Design a compound gear for a servo that takes its drive low down and passes it on high up. Heights are from the underside of its wheel.

It turns on a fixed 1.2 mm pin. The pin rises from a round plastic hood, 5.1 mm across, whose flat top is at 2.7; the gear has to reach down round this hood. A bush above begins at 7.4. Both neighbours share one axis, 6.7 mm away:

- the driver, 15 teeth, module 0.2, shift +0.6, from −0.4 to 1.5;
- the driven wheel, 35 teeth, module 0.3, shift −0.72, from 5.1 to 7.3.

Between them a 5.98 mm pinion turns on that axis and must be cleared. Each mesh reduces about 3.5:1. At stall the gear carries 0.145 N·m. It runs greased. Hobs start at module 0.3 here. 50,000 a year.

The hood forces a bell shape: wheel at the rim, pinion on top. Its 53 wheel teeth are too fine for our hobs, so the whole gear is moulded in metal from 42CrMo4 and hardened.

The bell's bore is 5.5 mm, 0.2 clear of the hood all round. Its outside is 6.9 mm, which leaves a 0.7 mm wall. It also passes the neighbouring pinion: 6.7 − 3.45 − 2.99 = 0.26 mm. The roof starts at 2.8, 0.1 above the hood, and is 1.1 mm thick to carry torque inward to a 4 mm neck.

The wheel's face is 1.2 mm, all of it within the driver's length. The upper pinion has 10 teeth with a shift of +0.52 against undercut. It is 2.6 mm long, so it covers the driven wheel, and ends 0.1 short of the bush.

A reamed bore of 1.22 mm runs on the pin and leaves 0.67 mm under the tooth roots.

CAD program (CadQuery, mm):

```python
"""Second gear. Wheel, bell and pinion in one hardened piece; the bell covers the plastic hood.

Origin: the middle of the wheel's underside. Heights named _Z are measured from the servo's base, 20.8 below it.
"""

import math
import cadquery as cq


class Gear:
    def __init__(self, module, teeth, shift, tip_d):
        self.module, self.teeth, self.shift, self.tip_d = module, teeth, shift, tip_d


DRAFT = 0.5
EDGE_R = 0.2
LEAD_IN = 0.3
PRESSURE_ANGLE = 20
BACKLASH = 0.01  # off each tooth; the wheels' shifts give the rest
SECOND_WHEEL = Gear(0.2, 53, -1.18, 10.56)
SECOND_PINION = Gear(0.3, 10, 0.52, 3.86)
GEAR_END_PLAY = 0.1
PIN_END_PLAY = 0.1
MIDDLE_PIN_LENGTH = 12.0
SHORT_BORE_D = 1.22
BUSH_LENGTH = 1.7
MIDDLE_PIN_Z = 17.8
SOCKET_TOP_Z = MIDDLE_PIN_Z + MIDDLE_PIN_LENGTH + PIN_END_PLAY
UPPER_BUSH_Z = SOCKET_TOP_Z - BUSH_LENGTH
HOOD_TOP_Z = 23.5
SECOND_Z, SECOND_FACE = 20.8, 1.2
BELL_D, BELL_BORE_D, BELL_TOP_Z = 6.9, 5.5, 24.7
NECK_D, SECOND_PINION_Z = 4.0, 25.5
BELL_ROOF_Z, SECOND_TOP_Z = HOOD_TOP_Z + GEAR_END_PLAY, UPPER_BUSH_Z - GEAR_END_PLAY


def polar(radius, degrees):
    return radius * math.cos(math.radians(degrees)), radius * math.sin(math.radians(degrees))


def level(z, base=0.0):
    """The workplane at height z, in a piece whose own origin lies at height base."""
    return cq.Workplane("XY", origin=(0, 0, z - base))


def gear_outline(plane, gear, turn=0.0):
    """Involute teeth with fully rounded roots, the first centred on +x before the turn. Gap k follows tooth k."""
    pressure = math.radians(PRESSURE_ANGLE)
    pitch_r = gear.module * gear.teeth / 2
    base_r, root_r, tip_r = pitch_r * math.cos(pressure), pitch_r - (1.25 - gear.shift) * gear.module, gear.tip_d / 2
    thickness = gear.module * (math.pi / 2 + 2 * gear.shift * math.tan(pressure)) - BACKLASH

    def half_tooth(radius):
        roll = math.acos(min(1.0, base_r / radius))
        return math.degrees(thickness / (2 * pitch_r) + math.tan(pressure) - pressure - math.tan(roll) + roll)

    # The root is one arc that touches the root circle and blends into both flanks
    step, centre_r = 360 / gear.teeth, root_r
    for _ in range(40):
        half_gap = math.radians(step / 2 - half_tooth(centre_r))
        centre_r = root_r + base_r * half_gap
    unwound = math.sqrt(max(centre_r ** 2 - base_r ** 2, 0)) - (centre_r - root_r)
    below_base = math.radians(step / 2 - half_tooth(base_r))
    blend_r = math.hypot(base_r, unwound) if unwound > 0 else root_r * math.cos(below_base) / (1 - math.sin(below_base))

    flank = [(r, half_tooth(r)) for r in (blend_r + (tip_r - blend_r) * k / 4 for k in range(5))]
    outline = plane.moveTo(*polar(tip_r, turn + flank[-1][1]))
    for gap in range(gear.teeth):
        at = turn + gap * step
        falling = [polar(r, at + a) for r, a in reversed(flank)]
        rising = [polar(r, at + step - a) for r, a in flank]
        outline = (
            outline.spline(falling[1:], includeCurrent=True)
            .threePointArc(polar(root_r, at + step / 2), rising[0])
            .spline(rising[1:], includeCurrent=True)
            .threePointArc(polar(tip_r, at + step), polar(tip_r, at + step + flank[-1][1]))
        )
    return outline.close()


def lead_in(diameter, size=LEAD_IN):
    """The cone that opens a bore at z = 0; the bore runs toward +z."""
    return cq.Workplane(obj=cq.Solid.makeCone(diameter / 2 + size, diameter / 2, size))


base = SECOND_Z
wheel = gear_outline(cq.Workplane("XY"), SECOND_WHEEL).extrude(SECOND_FACE)
bell = (
    cq.Workplane("XY")
    .circle(BELL_D / 2)
    .extrude(BELL_TOP_Z - base)
    .faces(">Z")
    .edges()
    .fillet(2 * EDGE_R)
)
neck = cq.Workplane("XY").circle(NECK_D / 2).extrude(SECOND_PINION_Z - base)
pinion = gear_outline(
    level(SECOND_PINION_Z, base), SECOND_PINION, turn=180 / SECOND_PINION.teeth
).extrude(SECOND_TOP_Z - SECOND_PINION_Z)

bell_bore = cq.Workplane("XY").circle(BELL_BORE_D / 2).extrude(BELL_ROOF_Z - base, taper=DRAFT)
pin_bore = cq.Workplane("XY").circle(SHORT_BORE_D / 2).extrude(UPPER_BUSH_Z - base)

result = (
    wheel.union(bell)
    .union(neck)
    .union(pinion)
    .cut(bell_bore)
    .cut(pin_bore)
    .cut(lead_in(SHORT_BORE_D).translate((0, 0, BELL_ROOF_Z - base)))
)
```
